Please design the bottom half of a toy quadcopter's body; 100,000 a year, dropped on hard floors. Datum: centre line, z up from the ground, nose toward -y.

The upper shell meets it at z 7.5, in an octagon 49.2 mm across flats and 52.2 across the diagonals. Its posts, 3.5 across, come down to z 3.8 at (±6.8, -16.6) and (±5, 21.1) for 1.7 × 6 screws from below. A cell of up to 32 × 20.5 × 6.2, with a 6 × 3.6 plug behind it, enters past a 1 mm hatch with an M1.6 screw at (19.5, 0). An 8 mm square camera head (front at y -18.2) and its 8.7 mm lens surround lie half in each shell, axis at z 7.5. A 0.9 W board stands at y -12.5.

Four arms hinge on the diagonals, 23 out at z 10.5. Open, each arm's root rests here with 29 mN·m, on a face 8 mm wide that lies 3.5 inboard of the hinge and ends 4.4 below it; near the hinge the arm is 12.6 wide. A detent lobe in the middle of the root, 2.6 wide, sweeps a radius of 5.8 about the hinge, and the pad of the arm's moulding gate beside it stays within 5; both need room here. Spring channels above need a floor at z 8.9.

Most of this shell is shaped by what it holds, so it is an ABS injection moulding parted at the seam, with 1.1 mm skin and 0.95 mm ribs.

The cell bay is cored from below, 32.8 × 21.1 mm at its mouth. Its ceiling rises to z 8.9 and so also floors the spring channels; openings in it pass the leads and air. A wall parts the cell from its plug.

Each corner has a scoop for an arm's root. The scoop's back wall leans 1.5 degrees for draft and is the stop. The root bears on it down to z 6.1, which gives a lever of 4.4 mm, so 29 mN·m presses with about 7 N. With all four arms open these thrusts balance within this shell. An arm that opens alone pushes it toward the far corner, and the posts carry that across the seam. Four keys, 1.2 mm wide, rise 1.8 mm past the seam inside the upper shell's wall and help them sideways, on the far side only. The posts stand in sockets with chamfered mouths.

A pocket cored under each scoop's ramp keeps the wall even. Three slots, 1.2 mm wide, let air in under the warm board.

The part in CadQuery (millimetres):

```python
"""Lower shell."""

from math import cos, radians, sin, sqrt, tan
import cadquery as cq

WALL, RIB, DRAFT, LEAD_IN = 1.1, 0.95, 1.0, 0.3
HINGE_R = 23
HINGE_Z = 10.5
ARMS = {"front left": (225, -1, 15), "front right": (315, 1, 12), "rear right": (45, -1, -5), "rear left": (135, 1, 0)}
HEADINGS = [heading for heading, _, _ in ARMS.values()]
KNUCKLE_R = 3.5
BACK_DRAFT = 1.5
GATE_PAD = (-4.4, -3, -2.8, -1.7)
GATE_SWEEP_R = 5
LOBE_R = 5.8
LOBE_W = 2.6
CHANNEL = 3.2
PLAY = 0.1
BASE_Z = 0.5
SEAM_Z = 7.5
SIDE_X, CORNER_R, PLAN_R, BILGE_R = 24.6, 26.1, 5, 4.5  # an octagon
PANEL_Y, PANEL_R, CHIN_Y, CHIN_Z, CHIN_SLOPE = 21.5, 50, 23.3, 6.3, 35
LENS_D = 8.7
RING_D = 10.8
RING_Y = 24.2
SLOT_W = 4.33
SCOOP_W, RAMP = 7.2, 24.9  # the lower shell's scoop under each root: half width, and radius plus height on its ramp
CLEAR_D = 1.9
HEAD_BORE = 3.8
POST_D = 3.6
BODY_SCREWS = [(-6.8, -16.6), (6.8, -16.6), (-5, 21.1), (5, 21.1)]
BODY_SCREW_Z, POST_FOOT = 2.7, 3.8
KEY_X, KEY_Y, KEY_W, KEY_H = 20.3, 6.3, 1.2, 1.8  # ribs that rise past the seam, and help the posts take a lone arm's sideways thrust across it
FOOT = (19.9, 9.7)
CELL_Z = 1.52
BAY_X, BAY_Y, BAY_REAR, BAY_CORNER = 16.4, 10.55, 17.9, 0.4
BAY = [(0, -BAY_Y), (9.5, -BAY_Y), (9.5, -13), (10.5, -13), (12.95, -BAY_Y), (BAY_X - BAY_CORNER, -BAY_Y), (BAY_X, BAY_CORNER - BAY_Y),
       (BAY_X, BAY_Y - BAY_CORNER), (BAY_X - BAY_CORNER, BAY_Y), (12.95, BAY_Y), (9.5, 14), (9.5, 15.7), (7.3, BAY_REAR), (0, BAY_REAR)]
CEILING_Z = HINGE_Z - CHANNEL / 2
BAY_WINDOW, LEAD_SLOT = (7.5, 14.5, -3.2, 3.2), (-8.8, 8.8, 12, 16.3)  # in the ceiling: air for the cell, and room for its leads
VENT_W = 1.2
CHIN_VENTS = (-18, -12.4, 2.3, 3)
HATCH_T, HATCH_LEDGE, HATCH_GAP, HATCH_SCREW, TAB_R, TAB_Z, TONGUE_X, TONGUE_W = 1, 0.7, 0.2, (19.5, 0), 2.6, 2.85, -18.8, 6
INSERT_D = 2.6
INSERT_L = 3
HATCH_SCREW_D = 1.6
NECK_L = 3.7
INSERT_Z = TAB_Z - RIB + NECK_L
RETAINER_D = 3.5
RETAINER_T = 0.2
SWEEP_R = LOBE_R + 0.2
VIDEO = (15, 15)
BOARD_R = 0.6
NOTCH_X = VIDEO[0] / 2 + BOARD_R
BT2 = (6, 3.6, -5.5, 0.5, 4.8, 5)
CAMERA = 8
CAMERA_T = 3
CAMERA_Y = -18.2
BARREL_D = 6


def both_sides(half):
    """A closed outline from its half at +x, whose ends lie on the y axis."""
    return [*half[1:-1], *[(-x, y) for x, y in half[-2:0:-1]]]


def rectangle(x0, x1, y0, y1):
    return [(x0, y0), (x1, y0), (x1, y1), (x0, y1)]


def outline(points, inset=0):
    plan = cq.Workplane().polyline(points).close()
    return plan.offset2D(-inset, "intersection") if inset else plan


def prism(shape, z0, z1, draft=DRAFT):
    """An outline or a list of corners at z0, drawn up or down to z1 and narrowing on the way."""
    plan = outline(shape) if isinstance(shape, list) else shape
    solid = plan.extrude(abs(z1 - z0), combine=False, taper=draft).solids().val()
    return (solid if z1 > z0 else solid.mirror("XY")).translate((0, 0, z0))


def peg(at, d, z0, z1, draft=DRAFT):
    """A round boss or core pin, d across at z0 and narrowing toward z1."""
    height, base, way = abs(z1 - z0), (*at, z0), (0, 0, z1 - z0)
    if draft:
        return cq.Solid.makeCone(d / 2, d / 2 - height * tan(radians(draft)), height, cq.Vector(base), cq.Vector(way))
    return cq.Solid.makeCylinder(d / 2, height, cq.Vector(base), cq.Vector(way))


def rod(x, z, d, y0, y1):
    return cq.Solid.makeCylinder(d / 2, y1 - y0, cq.Vector(x, y0, z), cq.Vector(0, 1, 0))


def across(points, y0, y1):
    """A side view (x, z) drawn straight from y0 to y1."""
    return cq.Workplane("XZ", origin=(0, y0, 0)).polyline(points).close().extrude(y0 - y1).solids().val()


def group(*shapes):
    """Solids on one stack, to be joined or cut together."""
    return cq.Workplane().newObject(shapes)


def left_and_right(*shapes):
    return [*shapes, *[shape.mirror("YZ") for shape in shapes]]


def at_corners(*shapes):
    return [shape.rotate(cq.Vector(0, 0, 0), cq.Vector(0, 0, 1), heading) for heading in HEADINGS for shape in shapes]


def hull_plan(inset=0):
    side = CORNER_R * sqrt(2) - SIDE_X
    corners = both_sides([(0, -SIDE_X), (side, -SIDE_X), (SIDE_X, -side), (SIDE_X, side), (side, SIDE_X), (0, SIDE_X)])
    return outline(corners, PLAN_R).offset2D(PLAN_R - inset)  # in and out again, to round the corners


def panel_hollow(inset, z):
    """The camera panel is dished between the two front hinges, with draft from the seam to z."""
    return peg((0, -PANEL_Y - PANEL_R), 2 * (PANEL_R + inset), SEAM_Z, z, -1.5)


def lower_form(inset=0):
    """The lower shell's skin; with an inset, the room inside it."""
    chin = cq.Plane(origin=(0, -CHIN_Y, CHIN_Z), xDir=(1, 0, 0), normal=(0, cos(radians(CHIN_SLOPE)), sin(radians(CHIN_SLOPE))))
    return (
        cq.Workplane(obj=prism(hull_plan(inset), SEAM_Z, BASE_Z + inset, 1.5))
        .faces("<Z").edges().fillet(BILGE_R - inset)
        .cut(cq.Workplane(chin).workplane(offset=inset).rect(100, 100).extrude(-50))  # the panel ends below in a shallow V
        .cut(group(panel_hollow(inset, 0)))
    )


def lens_ring(z0, z1):
    return rod(0, SEAM_Z, RING_D, -RING_Y, -PANEL_Y + WALL).intersect(across(rectangle(-9, 9, z0, z1), -30, 0))


def lens_seat(way):
    """The half in one shell (way 1 above the seam, -1 below): the bore for the lens surround, slots for its ears, the hole for the
    camera's barrel and the pocket for its head, with their lead-ins. The lower pocket is open toward the video board."""
    ear, half = CAMERA_Y - RIB, CAMERA / 2 + PLAY + 0.04
    head = rectangle(-half, half, CAMERA_Y - 0.04, CAMERA_Y + CAMERA_T + (PLAY if way > 0 else 2))
    ears = rectangle(-5.9, 5.9, ear - 1.1, ear)
    return [rod(0, SEAM_Z, LENS_D + PLAY, -30, ear), prism(ears, SEAM_Z, SEAM_Z + way * 2.1, 0), rod(0, SEAM_Z, BARREL_D + 2 * PLAY, ear - 1, CAMERA_Y + 0.05),
            prism(head, SEAM_Z, SEAM_Z + way * (CAMERA / 2 + PLAY), 0.5),
            *[prism(outline(mouth, -0.22), SEAM_Z, SEAM_Z + way * 0.5, 30) for mouth in (head, ears)]]


def scoop():
    """Room for a root to swing down into. Its back wall is the open stop."""
    wall = lambda z: HINGE_R - KNUCKLE_R + (HINGE_Z - z) * tan(radians(BACK_DRAFT))
    top, knee = CEILING_Z + 1, RAMP - wall(RAMP - HINGE_R + KNUCKLE_R)
    side = across([(wall(top), top), (wall(knee), knee), (RAMP + 1, -1), (30, -1), (30, top)], -10, 10)
    return side.intersect(prism(rectangle(10, 31, -SCOOP_W - 0.1, SCOOP_W + 0.1), top, -1))


def bay(inset=0, top=CEILING_Z - RIB):
    return prism(outline(both_sides(BAY), inset), BASE_Z, top, 0.5)


def hatch_plan():
    """The hatch's seat: a ledge round the bay, except at the cell's corners, and a recess at the tongue."""
    corner = (BAY_X + BAY_Y - BAY_CORNER) / sqrt(2) + 0.05
    return (
        outline(both_sides(BAY), -HATCH_LEDGE).extrude(1)
        .intersect(cq.Workplane().polygon(4, 2 * sqrt(2) * corner).extrude(1))
        .union(outline(rectangle(TONGUE_X, 0, -TONGUE_W / 2 - 0.5, TONGUE_W / 2 + 0.5)).extrude(1))
        .faces("<Z").wires().toPending()
    )


def lower_hollows():
    """What is cored from underneath: cell bay, hatch seat, screw wells and a pocket under each ramp."""
    back, ramp = HINGE_R - KNUCKLE_R + 0.2, RAMP - WALL * sqrt(2)
    pocket = across([(back - 1, 0), (back - 1, ramp - back + 1), (ramp, 0)], -8, 8).intersect(prism(rectangle(back, 30, 1.2 - SCOOP_W, SCOOP_W - 1.2), 0, 8))
    tab_w = 2 * (TAB_R + HATCH_GAP + 0.05)
    tab = cq.Workplane(origin=(HATCH_SCREW[0] - 2.5, 0, 0)).slot2D(5 + tab_w, tab_w)
    return [bay(), prism(hatch_plan(), BASE_Z, BASE_Z + HATCH_T), prism(tab, 0, TAB_Z),
            peg(HATCH_SCREW, RETAINER_D + 2 * PLAY, TAB_Z, TAB_Z + RETAINER_T + PLAY), peg(HATCH_SCREW, HATCH_SCREW_D + 0.5, TAB_Z, INSERT_Z, 0),
            *[peg(at, HEAD_BORE, 0, BODY_SCREW_Z) for at in BODY_SCREWS], *at_corners(pocket)]


def lower_openings():
    """Through the bay's ceiling for air and leads, through its end wall for the hatch's tongue, and through the floor under the video board."""
    top, under, (y0, y1, pitch, count) = CEILING_Z + 1, CEILING_Z - RIB - 0.1, CHIN_VENTS
    return [prism(rectangle(*LEAD_SLOT), top, under), *left_and_right(prism(rectangle(*BAY_WINDOW), top, under)),
            prism(rectangle(TONGUE_X - 1.6, 0.6 - BAY_X, -TONGUE_W / 2 - 0.5, TONGUE_W / 2 + 0.5), top, BASE_Z + WALL),
            prism(rectangle(TONGUE_X, 0.6 - BAY_X, -TONGUE_W / 2 - 0.3, TONGUE_W / 2 + 0.3), BASE_Z + WALL, BASE_Z, 0),
            *[prism(rectangle(-VENT_W / 2, VENT_W / 2, y0, y1), POST_FOOT, 0).translate(((k - (count - 1) / 2) * pitch, 0, 0)) for k in range(count)]]


def plug_cradle():
    """A wall that parts the cell from its plug, and ribs behind it: the mated plug lies loose between them and the hatch."""
    top, over, under = CEILING_Z - RIB / 2, CELL_Z + BT2[1] + 0.2, BASE_Z + HATCH_T
    ribs = [prism(rectangle(x, x + WALL, LEAD_SLOT[3] + 0.2, BAY_REAR + 0.3), top, z, 0.5) for x, z in ((2, over), (0.2 - BT2[2], under))]
    return [prism(rectangle(BT2[2] - 0.5, 0.5 - BT2[2], BAY_Y - 0.05, BAY_Y + RIB), top, under, 0.5), *left_and_right(*ribs)]


def seam_keys():
    wall, top = SIDE_X - WALL - PLAY, SEAM_Z + KEY_H
    side = across([(KEY_X, BASE_Z), (KEY_X + 0.15, top), (wall - 0.45, top), (wall - 0.04, top - 0.5), (wall, SEAM_Z), (SIDE_X, SEAM_Z), (SIDE_X, BASE_Z)], -10, 10)
    return left_and_right(*[side.intersect(prism(rectangle(KEY_X - 1, SIDE_X + 1, y - KEY_W / 2, y + KEY_W / 2), BASE_Z, top, 0.5)) for y in (-KEY_Y, KEY_Y)])


def make_lower_shell():
    stop, half, front = HINGE_R - KNUCKLE_R, CAMERA / 2 + PLAY, -BAY_Y - 1
    sockets = [(at, SEAM_Z if at[1] > 0 else POST_FOOT + 0.8) for at in BODY_SCREWS]  # the upper shell's posts stand in them

    # all that stands on the floor
    inside = group(bay(-1, CEILING_Z), bay(-HATCH_LEDGE - RIB, BASE_Z + HATCH_T + RIB)).combine()
    inside = inside.union(group(*at_corners(prism(rectangle(stop - 1.05, 30, -SCOOP_W - 1.15, SCOOP_W + 1.15), BASE_Z, SEAM_Z, 0.5))))
    inside = inside.union(group(*at_corners(prism(rectangle(15.4, stop + 0.5, 0.1 - SLOT_W, SLOT_W - 0.1), BASE_Z, CEILING_Z, 0.5))))  # stops, and floors for the plungers
    inside = inside.union(group(*[peg(at, HEAD_BORE + 2 * RIB, BASE_Z, top, 0.5) for at, top in sockets]))
    inside = inside.union(group(peg(HATCH_SCREW, 2 * (TAB_R + HATCH_GAP + RIB), BASE_Z, TAB_Z + WALL), peg(HATCH_SCREW, 2 * INSERT_D + 0.2, TAB_Z, INSERT_Z + INSERT_L)))
    x, y = BODY_SCREWS[3]
    inside = inside.union(group(*left_and_right(
        prism([(x - 1.9, BAY_REAR + 0.5), (x + 3.2, BAY_REAR + 0.5), (x + 1.9, y), (x + 1.9, SIDE_X), (x - 1.9, SIDE_X)], BASE_Z, SEAM_Z, 0.5))))
    x, y = BODY_SCREWS[1]
    inside = inside.union(group(*left_and_right(
        prism([(x, y), (x + 2, y - 2), (x + 5.5, y + 1.5), (x + 2.6, y + 3.4), (x, y + 2.6)], BASE_Z, POST_FOOT + 0.8, 0.5))))
    inside = inside.union(group(prism(rectangle(-7, 7, -SIDE_X, CAMERA_Y + 0.05), BASE_Z, SEAM_Z, 0.5)))
    inside = inside.union(group(prism(rectangle(-half - 1.1, half + 1.1, CAMERA_Y - 0.3, CAMERA_Y + CAMERA_T), BASE_Z, SEAM_Z, 0.5)))
    inside = inside.union(group(*seam_keys()))
    inside = inside.intersect(lower_form(WALL / 2).union(group(prism(hull_plan(WALL / 2), SEAM_Z, SEAM_Z + KEY_H + 1))))

    return (
        lower_form()
        .union(group(lens_ring(0, SEAM_Z)))
        .cut(lower_form(WALL))
        .union(group(*inside.vals(), *feet()))
        .cut(group(*at_corners(scoop()), *lower_hollows(), *lens_seat(-1), *lower_openings()))
        .union(group(*plug_cradle()))
        .cut(group(*at_corners(rod(HINGE_R, HINGE_Z, 2 * SWEEP_R, -LOBE_W / 2 - 0.3, LOBE_W / 2 + 0.3),  # the sweep of the lobe and of the gate's pad
                               rod(HINGE_R, HINGE_Z, 2 * GATE_SWEEP_R, GATE_PAD[2] - 0.3, 0))))
        .cut(group(prism(rectangle(-NOTCH_X - 0.3, NOTCH_X + 0.3, front - 2, front + 0.45), CEILING_Z, CEILING_Z - 0.8, 35)))  # leads the video board in
        .cut(group(*[peg(at, POST_D + 0.05, SEAM_Z, POST_FOOT, 0.5) for at in BODY_SCREWS]))
        .cut(group(*[peg(at, POST_D + 2 * LEAD_IN, top, top - 0.5, 45) for at, top in sockets]))
        .cut(group(*[peg(at, CLEAR_D, BASE_Z, SEAM_Z, 0) for at in BODY_SCREWS], peg(HATCH_SCREW, INSERT_D, INSERT_Z, CEILING_Z, 0)))
    )


def feet():
    return left_and_right(*[peg((FOOT[0], side * FOOT[1]), 1.8, BASE_Z + 0.7, 0, 15) for side in (-1, 1)])


result = make_lower_shell()
```
